We need the right-hand plate, seen from the digit's tip with the outer pivot up, of the pair that carries a digit's cuff in a motorised hand trainer. The pair turns with the digit, up to four strokes a second.

Datum is the inner pivot, x toward the outer pivot, y forward. Bars 6 mm thick run between the two plates and turn on 2 mm steel pins at (0, 0) and (23, 0). The plates must hold these pins fast. The cuff's post, 6.2 mm thick, also sits between the plates. It has 2 mm locating pins at (8, 7.5) and (−1.3, 7.5), and M2 threads at (12, 7.5) and (−5.3, 7.5).

At the torque limit the outer pin carries 33 N and the inner one 23 N, shared by both plates. Nothing should stand proud of the outer face, because hands and straps pass it. The air is indoor, with some sweat. Yearly need: 50.

The forces are small: half of 33 N on a 2 mm pin over 1.7 mm of bore is 4.9 MPa. What matters is that the pins stay tight and square and that the outside is smooth.

I use 2 mm aluminium 6061-T6, laser-cut. A laser hole is not good enough for a press fit, so the four pin holes are reamed to 1.98 mm in a jig, with a lead-in on the inner face where the pins start. The same jig countersinks the two M2 clearance holes from outside. The sink is 1.15 mm deep and leaves 0.85 mm of straight hole, which is why I do not go thinner.

The outline runs 4 mm outside the pivots and the two screws, so each 4.5 mm countersink keeps metal round it. Outer edges have a 0.3 mm chamfer. Tumbling and anodising finish the plate against sweat. The four pin holes are reamed only after that: the etch and a coat of about 0.01 mm would each shift a hole that is just 0.02 mm under its pin.

The model, in CadQuery:

```python
"""Carrier right."""

import cadquery as cq

TIP = 23  # TIP is the distance between this plate's two pivots
LINK_R = 4
PLATE_T = 2
EDGE = 0.3
POST_W = 7.5  # the carrier's row of holes, ahead of its pivots
POST_SCREWS, POST_PINS = [(12, POST_W), (-5.3, POST_W)], [(8, POST_W), (-1.3, POST_W)]
PIN_HOLE = 1.98
CLEAR = {2: 2.2, 2.5: 2.7, 3: 3.2, 4: 4.5}
SINK = {2: 4.5, 3: 6.7}

outline = [(0, 0), (TIP, 0), *POST_SCREWS]
pins = [(0, 0), (TIP, 0), *POST_PINS]
screws = POST_SCREWS

plate = (
    cq.Workplane("XY")
    .polyline(outline)
    .close()
    .offset2D(LINK_R)
    .extrude(PLATE_T)
    .faces(">Z")
    .edges()
    .chamfer(EDGE)
)

# pin holes, chamfered at the bottom along with the outline
plate = (
    plate.faces(">Z")
    .workplane(origin=(0, 0, 0))
    .pushPoints(pins)
    .hole(PIN_HOLE)
    .faces("<Z")
    .edges()
    .chamfer(EDGE)
)

# countersunk clearance holes for ISO 10642 screws
plate = (
    plate.faces(">Z")
    .workplane(origin=(0, 0, 0))
    .pushPoints(screws)
    .cskHole(CLEAR[2], SINK[2], 90)
)

result = plate
```
